The rear edge of a chair's steel seat pan needs stiffening close to the hip. The datum is the pan's underside at mid-width, 4 mm ahead of its rear edge, with left positive. On the right the stiffener meets a lug whose face lies at -83.5 mm; on the left a moving shell wall passes at +140. A pair of lugs centred at -55 butts against its front and brings in part of an actuator's 6 kN. Another actuator's 26 mm rod crosses underneath at +55, its axis rising to 29 mm below the pan. A sheet guard hangs on the rear face by M5 screws at -25, +10 and +98, 11 mm below the pan. Indoor use, 150 a year.

A flat bar on edge does this job, so I cut the rib from 8 mm S235 plate by laser and weld it under the pan. At 8 mm it also takes ten turns of M5 thread, and the guard needs no nuts in a space that nobody can reach.

It starts against the lug at -83.5 mm, so the two can be welded together, and ends at +135, 5 mm short of the moving shell. It is 22 mm deep. Over the rod I cut a round relief of 16 mm radius, centred on the rod's highest position. That leaves 3 mm of air round the rod and 13 mm of rib above it. The three tapped holes lie clear of the relief, where the rib has its full depth.

The part in FreeCAD (millimetres):

```python
"""Seat rib. Stiffens the pan's rear edge, from the link lugs to the wall of the back shell.

X points left from mid-width, Y up, and Z forward from the rib's rear face; the pan's underside lies at Y = -15.
"""

import FreeCAD as App
import Part
from FreeCAD import Vector

SEAT_PAN = 5
LUG = 6
PLATE = 8
END_PLAY = 0.5
EYE_W = 20
CLEVIS = EYE_W / 2 + END_PLAY + LUG  # half the width over two lugs
ACTUATOR_Y = 55
ARM_LINK_Y = -100
ROD_D = 26
PAN_TOP = -10
SEAT_UNDER = PAN_TOP - SEAT_PAN
SEAT_RIB_END = 135
SEAT_RIB_H = 22
SEAT_RIB_RELIEF = -44
GUARD_SCREWS = (-26, (-25, 10, 98))


def through(shape, d, *points):
    return shape.cut([Part.makeCylinder(d / 2, PLATE + 2, Vector(x, y, -1)) for x, y in points])


start, bottom = ARM_LINK_Y + CLEVIS, SEAT_UNDER - SEAT_RIB_H
corners = [(start, bottom), (SEAT_RIB_END - 20, bottom), (SEAT_RIB_END, bottom + 12), (SEAT_RIB_END, SEAT_UNDER), (start, SEAT_UNDER)]
profile = Part.makePolygon([Vector(x, y, 0) for x, y in corners + corners[:1]])
rib = Part.Face(profile).extrude(Vector(0, 0, PLATE))
for (x, y), r in ((corners[1], 15), (corners[2], 4)):
    middle = Vector(x, y, PLATE / 2)
    rib = rib.makeFillet(r, [e for e in rib.Edges if (e.CenterOfMass - middle).Length < 1e-3])
rib = through(rib, ROD_D + 6, (ACTUATOR_Y, SEAT_RIB_RELIEF))
rib = through(rib, 5, *[(y, GUARD_SCREWS[0]) for y in GUARD_SCREWS[1]])

result = rib
Part.show(result)
```
